At each end of a chiller's cold plate, a header joins one hose to nine coolant channels. The aluminium plate's end is 48 × 7 mm with round edges, and its channels open over 40 × 3 mm in the middle. Measured from the centre of that end, the hose of 9.5 mm bore runs parallel to the 48 mm width, on a line 4 mm beyond the end, and starts 30 mm to one side; its clamp is 6 mm wide. On one of the two headers a thermistor saddle for a 16 mm round, 14 mm long, sits 16 mm toward the hose. The header must pass a 17 mm wide slot that reaches 48.5 mm on the hose side and 30.5 mm on the other, and a floor lies 16.5 mm beyond the plate's end. It carries 0.5 l/min of distilled water with up to 20% glycol at 0.7 bar, which must not touch bare aluminium. We need 4,000 a year.

The hose arrives at right angles to the channels, so the header is a short manifold lying across the plate's end. I turn it from 6061 bar, which can be TIG welded to the plate, and make it 16 mm in diameter to fit the thermistor's saddle and the slot.

A 7 mm bore runs in 53 mm from the hose end of the 60 mm body. Its full diameter ends 1 mm past the slot over the channels, so the far end stays solid and needs no plug. At 0.5 l/min the water moves at 8,333 / 38.5 = 216 mm/s in it.

The milled socket is 48.2 × 7.2 mm, 0.1 mm clear all round, and holds the plate for welding. Its floor is a ledge round a 44 × 4 mm slot, which leaves every channel open.

The hose spigot is turned in one piece with the body. It has 11 mm of straight 9.5 mm diameter for the clamp, then a 10.5 mm ridge that holds the hose. Electroless nickel plating follows welding, so that it also covers the joint. The bath is pumped through the bore and the channels, where electroplating would hardly reach.

The part in CadQuery (millimetres):

```python
"""Header. Spreads the flow over the cold plate's channels; its seat faces +y and its hose end +z.
The origin is on the bore's axis, 4 mm beyond the centre of the plate's end, which lies at y = 4."""

import cadquery as cq

COLD_W = 48
COLD_STOCK = 7
HEADER_D = 16
HEADER_L = 60
HEADER_BORE = 7
HEADER_SEAT = 4
HEADER_SLOT = 4
SEAT_PLAY = 0.2
HEADER_DEPTH, HEADER_SLOT_L = 53, COLD_W - 4
HOSE_ID = 9.5
BARB_L = 18
BARB = [(HOSE_ID / 2, 0), (HOSE_ID / 2, 11), (HOSE_ID / 2 + 0.5, 12.5), (HOSE_ID / 2 - 0.25, BARB_L)]


def barb(bore):
    """Spigot for 3/8 inch hose, standing on z = 0."""
    return (
        cq.Workplane("XZ")
        .polyline([(bore / 2, 0), *BARB, (bore / 2, BARB_L)])
        .close()
        .revolve(360, (0, 0, 0), (0, 1, 0))
    )


bore_end = HEADER_L / 2 - HEADER_DEPTH
bore = cq.Workplane("XY", origin=(0, 0, bore_end)).cylinder(
    HEADER_DEPTH, HEADER_BORE / 2, centered=(True, True, False)
)
point_h = 0.182 * HEADER_BORE
drill_point = cq.Solid.makeCone(0, HEADER_BORE / 2, point_h, pnt=cq.Vector(0, 0, bore_end - point_h))

part = (
    cq.Workplane("XY")
    .cylinder(HEADER_L, HEADER_D / 2)
    .union(barb(HEADER_BORE).translate((0, 0, HEADER_L / 2)))
    .cut(bore)
    .cut(cq.Workplane(obj=drill_point))
)

for level, length, width in ((HEADER_SEAT, COLD_W + SEAT_PLAY, COLD_STOCK + SEAT_PLAY), (0, HEADER_SLOT_L, HEADER_SLOT)):
    part = part.cut(
        cq.Workplane("XZ", origin=(0, level, 0)).slot2D(length, width, 90).extrude(-HEADER_D)
    )

result = part
```
